Six posts hold a brake's fixed ring at the right distance from its magnet, and with that they set the air gap. Between the two lie a 4 mm armature, a 3 mm friction disc and a gap of 0.2 mm.

The posts stand on a 104 mm circle. The disc, 96.5 mm across, turns inside them, and the magnet's face under them ends at 112 mm. An M3 screw goes through each and clamps ring, post and magnet. The armature slides along three of the posts by 0.2 mm a stroke and leans on them with its half of the brake's 17 N m. We need 120,000 a year, all of one length.

The length is what matters: 4 + 3 + 0.2 = 7.2 mm, and an error in it goes straight into a 0.2 mm gap. I sinter plain steel sleeves a little long and grind them to length, many at a time, so a batch comes out alike. With 120,000 a year a pressing die pays.

The bore is 3.2 mm, close to the M3 screw, so that the sleeve can't wander toward the disc. The outside is 6.4 mm. That leaves 0.55 mm to the disc, keeps the post wholly on the magnet's face and gives a 1.6 mm wall. The armature's share of 8.5 N m at 52 mm is 163 N, or 54 N on each of three posts, which is light for a sleeve clamped at both ends.

CAD program (build123d, mm):

```python
"""Brake spacer."""

from build123d import *

AIR_GAP = 0.2
ARMATURE_THICK = 4
DISC_THICK = 3
SPACER_D = 6.4
SPACER_BORE = 3.2
SPACER_LENGTH = AIR_GAP + ARMATURE_THICK + DISC_THICK


def annulus(bore, outside, z=0):
    with BuildSketch(Plane.XY.offset(z)) as sketch:
        Circle(outside / 2)
        Circle(bore / 2, mode=Mode.SUBTRACT)
    return sketch.sketch


bore = SPACER_BORE
outside = SPACER_D
length = SPACER_LENGTH

with BuildPart() as tube:
    extrude(annulus(bore, outside), amount=length)

result = tube.part
```
